- Brings water up from the bottom of a pressure tank to its outlet port.
- Datum: the tube's upper end, on the port's axis, which is vertical; the tank's axis is 84 mm to one side.
- Port: a 304 stainless socket, 8.1 mm wide and 1.5 mm deep, with a 6.4 mm bore beyond it. The joint must keep air out.
- Tank floor: the lowest part is a small round well on the tank's axis, its floor 461 mm below the datum. At most 30 ml of water may stay in the tank.
- Flow: 2 l/min, with little loss.
- The tube is fitted to the head first, then lowered with it into a shell 226 mm inside.
- Drinking water, all year round.
- 3,000 a year.

The port is 84 mm off the axis and the water collects on it, so the tube must cross over. One long arc does that with a single bend setting: 20 mm straight for the socket, then 21.8° at a radius of 1,176 mm. So gentle a bend does not flatten the tube.

It is stock 304 tube, 8 mm with a 0.8 mm wall, which fits the socket and welds to it. The 6.4 mm bore matches the port's, and 2 l/min runs through it at about 1 m/s.

The tip ends on the tank's axis, its centre 4.5 mm above the well's floor. Because it arrives tilted, its lowest edge is 3 mm up. Even at that height all round, the gap would be π × 6.4 × 3 = 60 mm², against 32 mm² of bore, so the floor does not throttle it.

The part in FreeCAD (millimetres):

```python
"""Dip tube."""

from math import asin, degrees, sqrt

import FreeCAD as App
import Part
from FreeCAD import Vector

BODY_R = 114
SHELL_BOTTOM = 69
HEAD_T, CROWN_R, KNUCKLE_R = 2.5, 226, 30  # the tank's dished bottom
HEAD_FLANGE = 6
BOTTOM_Z = SHELL_BOTTOM - HEAD_FLANGE
CROWN_DROP = sqrt((CROWN_R - KNUCKLE_R) ** 2 - (BODY_R - KNUCKLE_R) ** 2)  # crown's centre above the knuckle's
WELL_DEEP = 5
PAD_Z = 480
PORT_R = 84
BOSS_Z = 499
BOSS_SEAT = BOSS_Z - PAD_Z  # its shoulder stands on the pad
PILOT_L = 5
TUBE_D, TUBE_WALL = 8, 0.8
TUBE_BORE = TUBE_D - 2 * TUBE_WALL
SPIGOT_L = 4
SOCKET_L = 1.5
BOSS_L = BOSS_SEAT + PILOT_L + SPIGOT_L
DIP_STRAIGHT, DIP_GAP = 20, 4.5
TUBE_Z = BOSS_Z - BOSS_L + SOCKET_L
WELL_Z = BOTTOM_Z + CROWN_DROP - CROWN_R - WELL_DEEP
DIP_FALL = TUBE_Z - DIP_STRAIGHT - (WELL_Z + HEAD_T + DIP_GAP)
DIP_R = (DIP_FALL**2 + PORT_R**2) / (2 * PORT_R)  # one arc from the port to the well
DIP_ANGLE = degrees(asin(DIP_FALL / DIP_R))

bend_start = Vector(0, 0, -DIP_STRAIGHT)
rings = [Part.Wire(Part.makeCircle(d / 2, bend_start)) for d in (TUBE_D, TUBE_BORE)]
section = Part.makeFace(rings, "Part::FaceMakerBullseye")

straight = section.extrude(Vector(0, 0, DIP_STRAIGHT))
bend = section.revolve(Vector(-DIP_R, 0, -DIP_STRAIGHT), Vector(0, 1, 0), DIP_ANGLE)

result = straight.fuse(bend)
Part.show(result)
```
